Cables enter a robot's iron base through a tunnel from a sheet-steel connection box, and the joint between the two must keep out splashed coolant and dust. Draw the seal for it.

Take the centre of the box's window as origin. The window is 200 wide and 138 high. The base's opening lies inside it. The flat cast face on the base reaches 130 to each side and 91 upward, and further down. The box's front is 3 mm sheet in two halves, which are welded together on the vertical centre line.

Eight M6 screws pull box and base together, at (±115, ±55) and (±42, ±80). The gap between the faces is 2 mm once they are tight. Oil may drip on the joint. One per robot, 1,500 robots a year.

Thin sheet bows between its screws, and the weld on the centre line isn't perfectly flat. A paper gasket would leak there, so the seal must be soft. Nitrile rubber takes up the unevenness and stands oil and coolant. I choose it to fill the 2 mm gap when squeezed. The program draws it as fitted, 2 mm thick; it must be cut from 2.5 mm sheet, which the gap squeezes by a fifth. Sheet of 2 mm would only just touch both faces, and would leak.

It is a flat frame, 256 × 180, which stays 2 mm inside the base's face at the sides and 1 mm at the top. The inside follows the box's window, 200 × 138 with 8 mm corners, so no rubber hangs in the way of the cables.

The screws pass through 6.6 mm holes. The narrowest rubber beside a hole is 6.7 mm, toward the outer edge, and 7.7 mm remains toward the window, so each screw is sealed on both sides. One stroke of a steel-rule die cuts outline, window and holes together.

The part in CadQuery (millimetres):

```python
"""Tunnel gasket, drawn as fitted, 2 mm thick. It is cut from 2.5 mm sheet."""

import cadquery as cq

CLEARANCE = {3: 3.4, 4: 4.5, 5: 5.5, 6: 6.6, 8: 9, 10: 11, 12: 13.5, 16: 17.5}

GASKET = 2
BOX_BOLTS = [(s * u, t * v) for s in (-1, 1) for t in (-1, 1) for u, v in ((115, 55), (42, 80))]
BOX_BOLT_SIZE = 6
BOX_WINDOW = (100, 69)

window = (
    cq.Workplane("XY")
    .rect(2 * BOX_WINDOW[0], 2 * BOX_WINDOW[1])
    .extrude(GASKET)
    .edges("|Z")
    .fillet(8)
)

result = (
    cq.Workplane("XY")
    .rect(256, 180)
    .extrude(GASKET)
    .edges("|Z")
    .fillet(6)
    .cut(window)
    .faces(">Z")
    .workplane(origin=(0, 0, GASKET))
    .pushPoints(BOX_BOLTS)
    .hole(CLEARANCE[BOX_BOLT_SIZE])
)
```
